This is the lid of a micro servo's gearbox, on a 23 x 12 mm case that ends at z 19.7 (x from mid-body, z from the servo's underside, mm). It fits over a round-ended deck 10.34 wide with centres at x ±5.8, holds the tips of a 1.5 pin (x −0.5, to z 25.7) and a 1.0 pin (x −6, to z 23.4) whose distance scatters by ±0.05, and carries a 10 x 2.5 bearing at x 5.8 from z 23.7, with up to 220 N on it when a hand forces the horn, round a 5 mm shaft whose spline must stand 3 mm clear, tip at z 30.5. Four M1.4 screws at x ±10.25, y ±4.75 end at z 22.85; the gears on the two pins end at z 23.76 and 21.42 and run against the lid, beside a 10 mm wheel on the shaft that ends at 23.5; we make 10,000 a year.

The lid sets how parallel the gears stand, so the bearing's seat and both pin seats are cut in one set-up. The rest is milled from 6061-T6 and anodised black before that cut: a coat 0.01 mm thick would narrow each seat by about 0.01, which is all the play of the pins and twice that of the bearing.

The 1.5 mm pin places the lid, in a round seat with 0.01 mm of play. The other pin gets a slot 1.01 wide and 1.16 long that points at the first. It guides sideways and forgives the ±0.05. Cones at both mouths lead the pins in.

A 2.6 mm boss reaches down to z 21.5 to leave the shorter gear 0.08 mm of end play. Round it the roof is hollowed to z 25.5, which saves about 0.2 g and leaves 1.3 mm over most of it, and 0.6 at the end.

The bearing slides into a 10.005 mm seat, so the lid lifts off by hand. A relief keeps the shoulder off its inner ring. The gearbox pocket leaves 0.8 mm side walls. The screws engage 3.15 mm in blind threads. The top ends at z 27.3, which leaves 3.2 mm of spline.

The part in CadQuery (millimetres):

```python
"""Top cover."""

import cadquery as cq
from math import cos, radians, sin, tan

LENGTH, WIDTH, HEIGHT, CORNER_R = 23, 12, 27.3, 0.8
UPPER_SEAM = 19.7
EDGE_BREAK, CHAMFER = 0.1, 0.15
LEAD_IN, LEAD_ANGLE = 0.3, 30  # length and flank of the cones that lead one part into another
LEAD_W = LEAD_IN * tan(radians(LEAD_ANGLE))
SHOULDER_Z, LEDGE_Z, RIM_BEVEL = 25.65, 26.1, 30  # the rim leans in by this angle
BEVEL_Z = SHOULDER_Z - EDGE_BREAK  # the bevel also breaks the shoulder's edge
SHOULDER_W = 6.35  # the shoulder runs out in rounds of this diameter
PAD_Z, PAD_X, PAD_R, PAD_CORNER_R, PAD_CHAMFER = 26.8, -10.2, 5.6, 0.8, 0.5
CROWN_D, CROWN_CHAMFER = 10, 0.4  # the round boss about the spline
OUTPUT_X = 5.8
SCREW_D = 1.4
SCREW_PITCH = 0.3
SCREW_INSET = 1.25
SCREWS = [(a * (LENGTH / 2 - SCREW_INSET), b * (WIDTH / 2 - SCREW_INSET)) for a, b in ((1, 1), (-1, 1), (-1, -1), (1, -1))]
SCREW_TAP_DEPTH, SCREW_DRILL_DEPTH = 3.7, 4.6


class Teeth:
    """Involute teeth; only their pitch radii are used here, to place the pins."""

    def __init__(self, module, count):
        self.pitch_r = module * count / 2


def pair(module, pinion_count, wheel_count):
    """A pinion and its wheel."""
    return Teeth(module, pinion_count), Teeth(module, wheel_count)


PINION_2, WHEEL_3 = pair(0.25, 9, 35)
PINION_3, OUTPUT_WHEEL = pair(0.3, 10, 32)
MIDDLE_X = OUTPUT_X - OUTPUT_WHEEL.pitch_r - PINION_3.pitch_r
END_X = MIDDLE_X - WHEEL_3.pitch_r - PINION_2.pitch_r
FACE_2 = 0.8
FACE_3 = 1.5
OUTPUT_FACE = 2.6
PUSH_FIT, RING_FIT = 0.01, 0.005  # clearance on a diameter
MIDDLE_PIN_D, MIDDLE_PIN_L, END_PIN_D, END_PIN_L = 1.5, 10.8, 1, 6.8
SHIM_T = 0.1
END_PLAY, FACE_GAP = 0.08, 0.2  # of each gear along its axis; between faces that pass each other
HOOD_Z = 18.1
GEAR_2_Z = HOOD_Z + SHIM_T
GEAR_3_Z = GEAR_2_Z + FACE_2 + FACE_GAP
DECK_Z = GEAR_3_Z + FACE_3
OUTPUT_Z = DECK_Z + FACE_GAP
TRAIN_TOP = OUTPUT_Z + OUTPUT_FACE
CEILING_Z, END_BOSS_Z = TRAIN_TOP + 0.3, DECK_Z + 0.8  # the top cover's thrust faces, over the middle pin and the end pin
MIDDLE_PIN_Z, END_PIN_Z = 14.9, 16.6  # the press sets the pins to height
COVER_SEATS = [(MIDDLE_X, MIDDLE_PIN_D + PUSH_FIT, CEILING_Z, MIDDLE_PIN_Z + MIDDLE_PIN_L + FACE_GAP),
               (END_X, END_PIN_D + PUSH_FIT, END_BOSS_Z, END_PIN_Z + END_PIN_L + FACE_GAP)]
END_SLOT = 0.15
UPPER_BEARING = (6, 10, 2.5)
UPPER_BEARING_Z = TRAIN_TOP + FACE_GAP
UPPER_BEARING_TOP = UPPER_BEARING_Z + UPPER_BEARING[2]
UPPER_SEAT_Z = UPPER_BEARING_TOP + END_PLAY
COVER_SEAT_D = UPPER_BEARING[1] + RING_FIT
UPPER_RELIEF_D = 9
RELIEF = 0.1
GEARBOX_PITCH, GEARBOX_D = 2 * OUTPUT_X, 10.4
END_BOSS_D, HOLLOW_W, HOLLOW_FROM, HOLLOW_TOP = 2.6, 3.2, 55, 25.5  # the top cover is lightened round the end pin's boss
SHAFT_HOLE_D = 5.2


def level(z, x=0):
    return cq.Workplane("XY", origin=(x, 0, z))


def turned(x, profile):
    """A round body about the vertical axis at x, from its (radius, height) points."""
    return cq.Workplane("XZ", origin=(x, 0, 0)).polyline(profile).close().revolve(360, (0, 0), (0, 1))


def seat(x, d, mouth, floor):
    """The room of a round seat at x, with a lead-in at its mouth."""
    return turned(x, [(0, mouth), (d / 2 + LEAD_W, mouth), (d / 2, mouth + LEAD_IN), (d / 2, floor), (0, floor)])


def pocket(x_from, x_to, d, mouth, floor):
    """The room of a round-ended pocket between two centres, with a lead-in at its mouth."""
    plane = level(mouth, (x_from + x_to) / 2)
    wide = d + 2 * LEAD_W
    lead = plane.slot2D(x_to - x_from + wide, wide).extrude(LEAD_IN, taper=LEAD_ANGLE, combine=False)
    return plane.slot2D(x_to - x_from + d, d).extrude(floor - mouth, combine=False).union(lead)


def arc_slot(x, r, width, start, size, z_from, z_to):
    """The room of a round-ended slot along an arc about x."""
    end, half = start + size, width / 2

    def at(radius, angle, along=0):
        a = radians(angle)
        return radius * cos(a) - along * sin(a), radius * sin(a) + along * cos(a)

    return (
        level(z_from, x)
        .moveTo(*at(r + half, start))
        .threePointArc(at(r + half, start + size / 2), at(r + half, end))
        .threePointArc(at(r, end, half), at(r - half, end))
        .threePointArc(at(r - half, start + size / 2), at(r - half, start))
        .threePointArc(at(r, start, -half), at(r + half, start))
        .close()
        .extrude(z_to - z_from)
    )


plan = cq.Sketch().rect(LENGTH, WIDTH).vertices().fillet(CORNER_R)
cover = (
    level(UPPER_SEAM)
    .placeSketch(plan)
    .extrude(BEVEL_Z - UPPER_SEAM)
    .faces("<Z")
    .edges()
    .chamfer(EDGE_BREAK)
    .union(level(BEVEL_Z).placeSketch(plan).extrude(LEDGE_Z - BEVEL_Z, taper=RIM_BEVEL))
)

# Lower shoulder at the cable end
cover = cover.cut(arc_slot(OUTPUT_X, PAD_R + SHOULDER_W / 2, SHOULDER_W, -90, 180, SHOULDER_Z, LEDGE_Z))

# Label pad
pad = (
    level(SHOULDER_Z)
    .moveTo(OUTPUT_X, -PAD_R)
    .threePointArc((OUTPUT_X + PAD_R, 0), (OUTPUT_X, PAD_R))
    .lineTo(PAD_X, PAD_R)
    .lineTo(PAD_X, -PAD_R)
    .close()
    .extrude(PAD_Z - SHOULDER_Z)
    .edges("|Z and <X")
    .fillet(PAD_CORNER_R)
    .faces(">Z")
    .edges()
    .chamfer(PAD_CHAMFER)
)
cover = cover.union(pad)

# Round boss
crown = level(PAD_Z, OUTPUT_X).circle(CROWN_D / 2).extrude(HEIGHT - PAD_Z).faces(">Z").edges().chamfer(CROWN_CHAMFER)
cover = cover.union(crown)

# Gearbox pocket, with a boss that reaches down to the second gear
cover = (
    cover.cut(pocket(-GEARBOX_PITCH / 2, GEARBOX_PITCH / 2, GEARBOX_D, UPPER_SEAM, CEILING_Z))
    .union(level(END_BOSS_Z, END_X).circle(END_BOSS_D / 2).extrude(CEILING_Z - END_BOSS_Z))
    .cut(arc_slot(END_X, (END_BOSS_D + HOLLOW_W) / 2, HOLLOW_W, HOLLOW_FROM, 360 - 2 * HOLLOW_FROM, CEILING_Z, HOLLOW_TOP))
)

# Round seat of the middle pin, slot of the end pin, and seat of the upper bearing
middle_seat, (x, *end_seat) = COVER_SEATS
bearing_seat = turned(OUTPUT_X, [
    (0, CEILING_Z),
    (COVER_SEAT_D / 2 + CHAMFER, CEILING_Z),
    (COVER_SEAT_D / 2, CEILING_Z + CHAMFER),
    (COVER_SEAT_D / 2, UPPER_SEAT_Z),
    (UPPER_RELIEF_D / 2, UPPER_SEAT_Z),
    (UPPER_RELIEF_D / 2, UPPER_SEAT_Z + RELIEF),
    (SHAFT_HOLE_D / 2, UPPER_SEAT_Z + RELIEF),
    (SHAFT_HOLE_D / 2, HEIGHT),
    (0, HEIGHT),
])
cover = (
    cover.cut(seat(*middle_seat))
    .cut(pocket(x - END_SLOT / 2, x + END_SLOT / 2, *end_seat))
    .cut(bearing_seat)
)

# Blind threads for the case screws
cover = (
    cover.cut(level(UPPER_SEAM).pushPoints(SCREWS).circle(SCREW_D / 2).extrude(SCREW_TAP_DEPTH))
    .cut(level(UPPER_SEAM).pushPoints(SCREWS).circle((SCREW_D - SCREW_PITCH) / 2).extrude(SCREW_DRILL_DEPTH))
)

result = cover
```
